What a robot finger touches things with is a soft, renewable cover on a metal post, 800 a year plus spares. The post is 6.4 mm wide, 6.0 deep and 12 high with 1 mm corners, and has a groove across its back, 2.5 mm wide and 0.6 deep, centred 3.5 mm above its foot; on its front lies a force sensor 4.4 mm wide and 0.3 thick, from 2 to 11 mm above the foot, with its lead running down from there. The cover must grip dry household objects, pass on a push of 10 N at 10 mm above the foot, stay on in use and come off by hand when worn, while the next fingertips stand about 22 mm away, centre to centre.

Grip, softness and a snap fit all point to rubber. NBR resists the grease and oil on household things, and a small press mould with one core makes the whole shape.

The socket follows post and sensor, with a small channel for the lead. A rib 0.6 mm high inside its back snaps into the post's groove. In a rigid part that would be an undercut; rubber stretches off the core, and off the post when the cap is worn.

In front of the sensor there is about 3.3 mm of rubber at the point of touch: soft enough to settle on an object, and it still passes the push on. Above the post there are 7.2 mm, for knocks on the end. The cap is 19.2 mm long and 13.2 wide. Seventeen grooves, 0.35 mm wide and 0.25 deep at a pitch of 0.85, run across the gripping side and leave ribs that a mould can form.

CAD program (CadQuery, mm):

```python
"""Tip cap. The post's foot is at z = 7, z runs toward the fingertip, and the gripping side faces -y."""

import math
import cadquery as cq

CAP_Z = 7.0
CAP_ROWS = [(CAP_Z, 6.5, -8.0, 5.5, 2.3, 2.4), (12, 6.6, -8.1, 5.5, 2.3, 2.4), (17, 6.4, -7.1, 5.3, 2.3, 2.4), (21, 5.8, -5.1, 5.0, 2.3, 2.4), (24, 4.8, -2.6, 4.6, 2.2, 2.3), (25.6, 3.3, -0.4, 3.9, 2.1, 2.1), (26.2, 1.2, 1.1, 2.8, 2, 2)]
RIB_FROM, RIB_PITCH, RIB_COUNT, RIB_GROOVE, RIB_DEPTH = 11.6, 0.85, 17, 0.35, 0.25
POST_W, POST_Y, POST_TOP, POST_R, POST_NOTCH = 6.4, (-3.5, 2.5), 19.0, 1.0, (3.5, 10.5, 1.6)  # the cap snaps into the notch, and pulls off when worn
SENSOR_L = 9.0
SENSOR_T = 0.3


def smooth(rows, count):
    """Rows at even steps, on curves that pass through the given ones and never overshoot them."""
    steps = [math.hypot(b[0] - a[0], max(abs(v - u) for u, v in zip(a[1:4], b[1:4]))) for a, b in zip(rows, rows[1:])]
    rates = [[(v - u) / h for u, v in zip(a, b)] for a, b, h in zip(rows, rows[1:], steps)]
    slopes = [rates[0], *([2 * p * q / (p + q) if p * q > 0 else 0 for p, q in zip(a, b)] for a, b in zip(rates, rates[1:])), rates[-1]]
    out = []
    for i in range(count):
        s, k = i * sum(steps) / (count - 1), 0
        while k < len(steps) - 1 and s > steps[k]:
            s, k = s - steps[k], k + 1
        t, h = s / steps[k], steps[k]
        out.append([(1 + 2 * t) * (1 - t) ** 2 * a + t * (1 - t) ** 2 * h * p + t * t * (3 - 2 * t) * b + t * t * (t - 1) * h * q for a, b, p, q in zip(rows[k], rows[k + 1], slopes[k], slopes[k + 1])])
    return out


def ring(points):
    edge = cq.Edge.makeSpline([cq.Vector(*p) for p in points], periodic=True, parameters=list(range(len(points) + 1)))
    return cq.Wire.assembleEdges([edge])


def oval(z, half, front, back, full_front, full_back, count=20):
    """A limb's section at z; fullness 2 is an ellipse, 3 is nearly square-shouldered."""
    points = []
    for k in range(count):
        angle = math.radians(90 + 360 * k / count)
        c, s = math.cos(angle), math.sin(angle)
        n = full_back if s > 0 else full_front
        r = (abs(c) ** n + abs(s) ** n) ** (-1 / n)
        points.append((half * r * c, (front + back) / 2 + (back - front) / 2 * r * s, z))
    return ring(points)


def limb(rows, count=8):
    return cq.Solid.makeLoft([oval(*row) for row in smooth(rows, count)])


def cap_socket():
    """The room in the cap for the metal post and its sensor."""
    post = (
        cq.Workplane("XY")
        .box(POST_W, POST_Y[1] - POST_Y[0] + SENSOR_T, POST_TOP - CAP_Z + 1, centered=(True, False, False))
        .edges("|Z")
        .fillet(POST_R)
        .translate((0, POST_Y[0] - SENSOR_T, CAP_Z - 1))
    )
    channel = (
        cq.Workplane("XY", origin=(0, 0, CAP_Z - 1))
        .center(0, POST_Y[0] - 0.2)
        .circle(1.1)
        .extrude(POST_TOP - SENSOR_L - CAP_Z + 1)
    )
    y, z, r = POST_NOTCH
    notch = cq.Workplane("YZ").center(y, z).circle(r).extrude(POST_W, both=True)
    return post.union(channel).cut(notch)


def cap_body():
    rows = smooth(CAP_ROWS, 200)
    body = cq.Workplane(obj=limb(CAP_ROWS, 14))
    for k in range(RIB_COUNT):
        z = RIB_FROM + k * RIB_PITCH
        _, half, front, back, *full = min(rows, key=lambda row: abs(row[0] - z - RIB_GROOVE))
        end = front + (back - front) * (0.25 + 0.4 * k / RIB_COUNT)  # the ribs reach further round toward the top
        core = cq.Solid.extrudeLinear(oval(z, half - RIB_DEPTH, front + RIB_DEPTH, back, *full), [], cq.Vector(0, 0, RIB_GROOVE))
        groove = (
            cq.Workplane("XY")
            .box(18, end + 10, RIB_GROOVE, centered=(True, False, False))
            .translate((0, -10, z))
            .cut(cq.Workplane(obj=core))
        )
        body = body.cut(groove)
    return body


result = cap_body().cut(cap_socket())
```
